A camera head under a toy aircraft's nose tilts from level to straight down. It splits on the plane of its tilt axis; this is the rear half.

Datum: tilt axis and middle plane; y aft, z up.

- Joint outline (x, z): (±8.4, 13.4), (±11, 9.1), (±11, 2.2), (±10.8, −8.7), (±8.4, −11.3).
- The head turns in round seats, 5.6 mm across, between x = ±12.1 and ±13.5.
- Servo, shared with the front half: x −6 to 8.5, z −3.3 to 10.3, 6.4 mm deep, centred on the joint. Its 3 mm shaft leaves along the axis at +x. Its 15 mN m reacts on the housing.
- Three servo wires and a 0.9 mm camera lead leave along the axis at −x.
- The front half has screw bosses at x = ±5.6, z = −6.3, for 1.4 × 6 mm screws.
- A fixed plate stands at y = 14.4.
- 100,000 a year.

The plate behind decides the shape. As the head looks down, its lower back corner swings up past the plate. The case is 10.5 mm deep and tapers at the back, which puts that corner at 14.0 mm radius and leaves 0.4 mm.

It is an ABS moulding with 1.2 mm walls, drawn straight off along y. Each side carries half of a 5.4 mm trunnion, 0.1 mm clear of its seat all round, ending at x = ±13.35. The 3.3 mm bore lets the leads out on one side and the servo's shaft on the other, so the leads twist on the axis and are not dragged.

Ribs close round the rear half of the servo and take its torque, so it needs no screws of its own. Two sunk holes lead the screws in from behind. Their heads seat 1.5 mm from the joint, which leaves 4.5 mm of thread in the front half.

CAD program (CadQuery, mm):

```python
"""Camera case, drawn in the aircraft's coordinates: the tilt axis lies at y = -61, z = 16.3; y aft, z up."""

import math
import cadquery as cq

SIDES = (1, -1)
WALL = 1.2
DRAFT = 1.0
RIB_DRAFT = 0.6
FINE_CLEAR = 1.6
FINE_HEAD_ROOM = 3.0
TILT_Y, TILT_Z = -61, 16.3
HEAD = [(8.4, 29.7, 0.8), (11, 25.4, 0.8), (11, 18.5, 3), (10.8, 7.6, 1), (8.4, 5, 1)]
HEAD_BACK = [(7, 27.2, 0.8), (9.6, 23.8, 0.8), (9.7, 18.5, 3), (9.5, 9, 1), (7.4, 7, 1)]
BACK_BEVEL_Y = -54
BACK_Y = -50.5
TRUNNION_D, TRUNNION_BORE, TRUNNION_END = 5.4, 3.3, 13.35
HEAD_SCREW = (5.6, 10)
SERVO = (-6, 8.5, 6.4, -3.3, 10.3)  # x from, x to, thickness, below and above its shaft
ALONG = cq.Plane.named("XZ")


def both(half):
    """An outline that is symmetric about x = 0, from its +x half."""
    return list(half) + [(-p[0], *p[1:]) for p in reversed(half) if p[0]]


def pair(x, y):
    return [(side * x, y) for side in SIDES]


def rect(x0, x1, y0, y1, r=0):
    return [(x0, y0, r), (x1, y0, r), (x1, y1, r), (x0, y1, r)]


def outline(points, inset=0.0, z=0.0):
    """The edges of a closed convex outline through corners (x, y, radius), drawn inward by inset."""
    spots = [cq.Vector(p[0], p[1], z) for p in points]
    turn = math.copysign(1, sum(a.cross(b).z for a, b in zip(spots, spots[1:] + spots[:1])))
    bends = []
    for k, p in enumerate(points):
        a = (spots[k] - spots[k - 1]).normalized()
        b = (spots[(k + 1) % len(spots)] - spots[k]).normalized()
        corner = spots[k] + cq.Vector(0, 0, turn).cross(a + b) * (inset / (1 + a.dot(b)))
        if p[2]:
            r, half = max(p[2] - inset, 0.2), math.acos(a.dot(b)) / 2
            bends.append((
                corner - a * (r * math.tan(half)),
                corner + (b - a).normalized() * (r * (1 / math.cos(half) - 1)),
                corner + b * (r * math.tan(half)),
            ))
        else:
            bends.append((corner,))
    edges = []
    for bend, following in zip(bends, bends[1:] + bends[:1]):
        if len(bend) > 1:
            edges.append(cq.Edge.makeThreePointArc(*bend))
        edges.append(cq.Edge.makeLine(bend[-1], following[0]))
    return edges


def lean(height, draft):
    return abs(height) * math.tan(math.radians(draft))


def ruled(sections):
    """A solid through like outlines, straight from each to the next. Flat flanks come out as planes and drafted corners as cones."""
    faces = [cq.Face.makeFromWires(cq.Wire.assembleEdges(s)) for s in (sections[0], sections[-1])]
    for near, far in zip(sections, sections[1:]):
        for a, b in zip(near, far):
            p, q, r, s = a.startPoint(), a.endPoint(), b.endPoint(), b.startPoint()
            if a.geomType() == "LINE" and abs((q - p).cross(s - p).normalized().dot(r - p)) < 1e-7:
                faces.append(cq.Face.makeFromWires(cq.Wire.makePolygon([p, q, r, s], close=True)))
            else:
                faces.append(cq.Face.makeRuledSurface(a, b))
    return cq.Solid.makeSolid(cq.Shell.makeShell(faces))


def head_half(inset=0.0):
    """The back half of the camera head as a solid, or its room with an inset."""
    narrow = lean(BACK_BEVEL_Y - TILT_Y, DRAFT)
    rings = [
        outline(both(HEAD), inset, -TILT_Y + bool(inset)),
        outline(both(HEAD), inset + narrow, -BACK_BEVEL_Y),
        outline(both(HEAD_BACK), inset * 0.8, -BACK_Y + inset),
    ]
    return cq.Workplane(obj=ruled(rings).moved(ALONG.location))


def rib(x0, x1, z0, z1):
    """A rib from the tilt axis to the back, where it is thicker by its draft."""
    points = rect(x0, x1, z0, z1)
    solid = ruled([outline(points, 0, -TILT_Y), outline(points, -lean(11, RIB_DRAFT), -TILT_Y - 11)])
    return solid.moved(ALONG.location)


def peg(d, y0, y1, x, z):
    """A round boss or hole, d across at y0, that widens toward y1 by its draft."""
    return cq.Solid.makeCone(
        d / 2, d / 2 + lean(y1 - y0, RIB_DRAFT), y1 - y0, cq.Vector(x, y0, z), cq.Vector(0, 1, 0)
    )


def servo_cradle():
    """Ribs that close round the tilt servo."""
    x0, x1, thick, below, above = SERVO
    cradle = cq.Workplane(obj=rib(x0 - 0.2 - 0.95, x0 - 0.2 + 0.95, TILT_Z + 3.4, 30))
    cradle = (
        cradle
        .union(rib(x1 - 3.8 - 0.6, x1 - 3.8 + 0.6, TILT_Z + 3.4, 30))
        .union(rib(x1 - 4.4, x1 - 3.2, TILT_Z + below - 2.3, TILT_Z + below + 2))
        .union(rib(-11, x0 + 0.2, TILT_Z + 4, TILT_Z + 5.2))
        .union(rib(x1 - 0.2, 11, TILT_Z + 4, TILT_Z + 5.2))
    )
    for x, z in pair(*HEAD_SCREW):
        cradle = cradle.union(peg(FINE_HEAD_ROOM + 1.8, TILT_Y, TILT_Y + 11, x, z))
    servo = (
        cq.Workplane("XZ", origin=((x0 + x1) / 2, TILT_Y, TILT_Z + (below + above) / 2))
        .rect(x1 - x0 + 0.1, above - below + 0.1)
        .extrude(thick / 2 + 0.05, both=True)
    )
    return cradle.intersect(head_half(0.6)).cut(servo)


def head_shell():
    trunnions = (
        cq.Workplane("YZ", origin=(0, TILT_Y, TILT_Z))
        .moveTo(0, -TRUNNION_D / 2)
        .threePointArc((TRUNNION_D / 2, 0), (0, TRUNNION_D / 2))
        .close()
        .extrude(TRUNNION_END, both=True)
    )
    bore = (
        cq.Workplane("YZ", origin=(0, TILT_Y, TILT_Z))
        .circle(TRUNNION_BORE / 2)
        .extrude(20, both=True)
    )
    return head_half().union(trunnions).cut(head_half(WALL)).union(servo_cradle()).cut(bore)


part = head_shell()
for x, z in pair(*HEAD_SCREW):
    part = part.cut(cq.Workplane(obj=peg(FINE_HEAD_ROOM - 0.1, TILT_Y + 1.5, BACK_Y + 1, x, z)))

clearance = (
    cq.Workplane("XZ", origin=(0, TILT_Y + 2, 0))
    .pushPoints(pair(*HEAD_SCREW))
    .circle(FINE_CLEAR / 2)
    .extrude(3)
)

result = part.cut(clearance)
```
